Please design the carrier for the wire spool on a welding robot's turret.

Datum: the middle of four M6 threads, 32 (x) × 18 (y), in a flat top face; x forward, y left, z up. The spool's hub bolts to a vertical face at y = −27 with three M6 on a 44 mm circle, one of them at the top, centred at x = −165, z = 141. The spool, 270 mm across, runs with its middle at y = 37. The wire leaves backward through a conduit fitting with an M14 thread at x = −365, y = 37, z = 184.

A motor fills the space inside y = −38, from x = −172 to −42, up to z = 71.

A full spool weighs 20 kg, and the turret accelerates it sideways at up to 5 m/s². Spatter and knocks are normal. 400 a year.

Three faces are needed in three directions: a foot, an upright for the hub and a small tab across the wire. One sheet folded twice gives all three without a weld, so it is laser-cut from 8 mm S235, bent and powder coated.

The leg above the foot is 60 mm wide and is the weakest section. The spool hangs 68 mm off the sheet's middle: 196 N × 68 / 640 = 21 MPa. Its 165 mm overhang adds 7 and the side acceleration about 19, so under 50 MPa of bending in all.

The upright's inner face is at y = −35, 3 mm from the motor. The bends have a 12 mm inside radius, which 8 mm sheet takes without cracking. The foot's four holes are not laser-cut but drilled after bending: two of them end 2.7 mm from the bend, which would pull them oval. The tab has a 14.5 mm hole in line with the spool's middle, so the wire runs off straight.

The part in OpenSCAD (millimetres):

```openscad
// Spool bracket. The brief's datum is at x = 0, y = 103, z = 324 here; the directions are the same.

$fn = 180;

CLEARANCE = 6.6;  // M6
PANEL_PLAY = 0.5;
GAS_SOCKET = 14;
HOOD_TOP = 324;
SPOOL_TAPS = [for (i = [-1, 1], j = [-1, 1]) [i * 32 / 2, 103 + j * 18 / 2]];
SPOOL_AT = [-165, 465];
SPOOL_WIDTH = 100;
SPOOL_SHEET = 8;
SPOOL_FOLD = 20;
SPOOL_Y = 68;
SPOOL_FOOT = [-30, 30, 125];  // foot: from x, to x, out to y

// the tab that holds the wire guide, in line with the spool's middle
SPOOL_GAP = 14;
GUIDE_X = -365;
GUIDE_Z = 508;
GUIDE_HALF = 18;
WIRE_GUIDE_AT = [SPOOL_Y + SPOOL_SHEET + SPOOL_GAP + SPOOL_WIDTH / 2, GUIDE_Z];
GUIDE_TAB = [for (side = [-1, 1]) [WIRE_GUIDE_AT[0] + GUIDE_HALF, GUIDE_Z + side * GUIDE_HALF, 6]];

// corners: u, v, radius; a negative radius is a hollow
SPOOL_ARM = [
    [30, 400, 30],
    [-100, 505, 40],
    [-320, 542, 25],
    [GUIDE_X + SPOOL_FOLD, GUIDE_Z + GUIDE_HALF, 0],
    [GUIDE_X + SPOOL_FOLD, GUIDE_Z - GUIDE_HALF, 0],
    [-210, 418, 60],
    [-30, 372, -15]
];
SPOOL_HOLES = [for (a = [90, 210, 330]) SPOOL_AT + 44 / 2 * [cos(a), sin(a)]];
GUIDE_HOLE = GAS_SOCKET + PANEL_PLAY;

SPOOL_LEG = concat(
    [[SPOOL_FOOT[0], HOOD_TOP + SPOOL_FOLD, 0], [SPOOL_FOOT[1], HOOD_TOP + SPOOL_FOLD, 0]],
    SPOOL_ARM
);

x0 = SPOOL_FOOT[0];
x1 = SPOOL_FOOT[1];
end = SPOOL_FOOT[2];
root = SPOOL_Y + SPOOL_FOLD;
lap = 1;  // of a bend into the flat sheet on either side

function unit(v) = v / norm(v);

function arc(centre, r, start, sweep) =
    let (steps = max(1, ceil($fn * abs(sweep) / 360)))
    [for (k = [0 : steps]) let (t = start + sweep * k / steps) centre + r * [cos(t), sin(t)]];

// The points of one rounded corner q, between its neighbours p and s.
function corner(p, q, s, r) =
    r == 0 ? [q] :
    let (
        a = unit(p - q),
        b = unit(s - q),
        centre = q + (a + b) * abs(r) / abs(cross(a, b)),
        start = atan2(-a[1], -a[0]) - 90,
        sweep = atan2(cross(-a, b), -a * b)
    )
    arc(centre, r, start, sweep);

// A polygon, anticlockwise, whose corners [u, v, r] are rounded.
module cornered(corners) {
    n = len(corners);
    xy = [for (c = corners) [c[0], c[1]]];
    polygon([
        for (i = [0 : n - 1])
            each corner(xy[(i + n - 1) % n], xy[i], xy[(i + 1) % n], corners[i][2])
    ]);
}

module holes(spots, d) {
    for (spot = spots) translate(spot) circle(d = d);
}

// A right-angled bend in sheet: its outer corner is at the origin, its legs leave along +x and +y.
module fold(thick, outer, length) {
    centre = [outer, outer];
    linear_extrude(length)
        polygon(concat(
            [[0, outer + lap]],
            arc(centre, outer, 180, 90),
            [[outer + lap, 0], [outer + lap, thick]],
            arc(centre, outer - thick, 270, -90),
            [[thick, outer + lap]]
        ));
}

module foot() {
    translate([0, 0, HOOD_TOP])
        linear_extrude(SPOOL_SHEET)
            difference() {
                cornered([[x0, root, 0], [x1, root, 0], [x1, end, 6], [x0, end, 6]]);
                holes(SPOOL_TAPS, CLEARANCE);
            }
}

module leg() {
    translate([0, SPOOL_Y + SPOOL_SHEET, 0])
        rotate([90, 0, 0])
            linear_extrude(SPOOL_SHEET)
                difference() {
                    cornered(SPOOL_LEG);
                    holes(SPOOL_HOLES, CLEARANCE);
                }
}

module guide_tab() {
    translate([GUIDE_X, 0, 0])
        rotate([90, 0, 90])
            linear_extrude(SPOOL_SHEET)
                difference() {
                    cornered(concat(
                        [[root, GUIDE_Z - GUIDE_HALF, 0]],
                        GUIDE_TAB,
                        [[root, GUIDE_Z + GUIDE_HALF, 0]]
                    ));
                    holes([WIRE_GUIDE_AT], GUIDE_HOLE);
                }
}

union() {
    foot();
    translate([x0, SPOOL_Y, HOOD_TOP])
        rotate([90, 0, 90])
            fold(SPOOL_SHEET, SPOOL_FOLD, x1 - x0);
    leg();
    translate([GUIDE_X, SPOOL_Y, GUIDE_Z - GUIDE_HALF])
        fold(SPOOL_SHEET, SPOOL_FOLD, 2 * GUIDE_HALF);
    guide_tab();
}
```
